Job: hold a frameless motor's stator true to the gear in front of it and to the bearing cover behind it. Two per powered leg, four a year.

Zero is the face toward the gear. Twelve M3 screws on 79 mm come from behind and clamp the whole gear stack. An 85 mm bore surrounds this end up to 11 mm. The stator is 69 mm across, with its stack at 7 to 23 mm and windings of 66 mm at 2 to 28 mm. Its 5.5 mm lead leaves sideways at 25.5 mm, and is already attached when the stator goes in from the front. Silicone, poured round the lead afterwards, closes its way out. The cover seats at 33.5 mm; its 40 mm spigot reaches down to 29 mm, four M2.5 screws on 47 mm hold it, and a 54 x 2 O-ring lies round its rim. Peak torque is 4 N m, and the stator's heat has to get out.

Three diameters must share one axis, so the outer pilot (84.99 mm), the stator seat (69 mm) and the cover's bore (40 mm) are turned in one chucking. 7075-T6 carries the stator's heat outward.

The front is a flange 16 mm long, which gives the twelve screws 3.4 mm holes beside the stator. Behind it the barrel drops to 73 mm, which leaves a 2 mm wall and room for the screw heads. The stator is bonded against a shoulder only 0.75 mm high, since its windings need a 67.5 mm bore behind the stack.

The end wall is 4.5 mm thick, enough for the cover's M2.5 threads. A 57.3 mm recess squeezes the O-ring round the cover. A 7 mm slot, milled from the front face, lets the lead slide in with the stator. It breaks through the thin barrel but leaves 2 mm of rim at the flange.

CAD program (FreeCAD, mm):

```python
"""Motor housing. Its face toward the gear, the brief's zero, lies at z = 5; z runs toward the cover."""

import FreeCAD as App
import Part
from FreeCAD import Vector
from math import cos, radians, sin

LEAD_IN = 0.5
RING_D = 85
RING_PCD = 79
STATOR_D = 69
STACK = (12, 28)
SHIELD_TOP, MOTOR_STEP, MOTOR_D, MOTOR_ROOM, MOTOR_WALL, MOTOR_FACE = 5, 21, 73, 67.5, 34, 41
LEAD_SLOT = (7, 40.5)  # width, and reach from the axis
COVER_SEAT = 38.5
COVER_PILOT = 40
COVER_PCD = 47
COVER_RECESS = 57.3
CENTRING = 0.01  # on a diameter: the clearance of the outer pilot in the 85 mm bore
CLEAR = {3: 3.4}
OUT = Vector(0, 0, 1)


def bolt_circle(d, count, z, start=0):
    angles = [radians(start + 360 * k / count) for k in range(count)]
    return [Vector(d / 2 * cos(a), d / 2 * sin(a), z) for a in angles]


def half_section(*steps):
    """The section of a round piece from its corners (diameter, z) or (diameter, z, chamfer)."""
    points, ring = [], [Vector(s[0] / 2, 0, s[1]) for s in steps]
    for k, step in enumerate(steps):
        here = ring[k]
        if len(step) > 2:
            for other in (ring[k - 1], ring[(k + 1) % len(ring)]):
                points.append(here + (other - here).normalize() * step[2])
        else:
            points.append(here)
    return Part.Face(Part.makePolygon(points + [points[0]]))


def lead_slot():
    """The motor's lead lies in it while the stator slides in, and so clocks the stator"""
    width, reach = LEAD_SLOT
    r = width / 2
    low, high = r - reach, 3 * r - reach
    z = SHIELD_TOP
    outline = Part.Wire([
        Part.Arc(Vector(-r, low, z), Vector(0, low - r, z), Vector(r, low, z)).toShape(),
        Part.LineSegment(Vector(r, low, z), Vector(r, high, z)).toShape(),
        Part.Arc(Vector(r, high, z), Vector(0, high + r, z), Vector(-r, high, z)).toShape(),
        Part.LineSegment(Vector(-r, high, z), Vector(-r, low, z)).toShape(),
    ])
    return Part.Face(outline)


# ring gear screws
MOTOR_HOLES = [Part.makeCylinder(CLEAR[3] / 2, MOTOR_STEP - SHIELD_TOP, p, OUT)
               for p in bolt_circle(RING_PCD, 12, SHIELD_TOP, 15)]
# cover screws
MOTOR_HOLES += [Part.makeCylinder(2.5 / 2, COVER_SEAT - MOTOR_WALL, p, OUT)
                for p in bolt_circle(COVER_PCD, 4, MOTOR_WALL, 45)]

section = half_section(
    (STATOR_D, SHIELD_TOP, LEAD_IN),
    (RING_D - CENTRING, SHIELD_TOP, LEAD_IN),
    (RING_D - CENTRING, MOTOR_STEP, 0.5),
    (MOTOR_D, MOTOR_STEP),
    (MOTOR_D, MOTOR_FACE, 1.5),
    (COVER_RECESS, MOTOR_FACE, 0.3),
    (COVER_RECESS, COVER_SEAT),
    (COVER_PILOT, COVER_SEAT, LEAD_IN),
    (COVER_PILOT, MOTOR_WALL),
    (MOTOR_ROOM, MOTOR_WALL),
    (MOTOR_ROOM, STACK[1]),
    (STATOR_D, STACK[1]),
)
part = section.revolve(Vector(0, 0, 0), OUT, 360)
part = part.cut(lead_slot().extrude(OUT * (MOTOR_WALL - SHIELD_TOP)))
part = part.cut(MOTOR_HOLES)

result = part.removeSplitter()
Part.show(result)
```
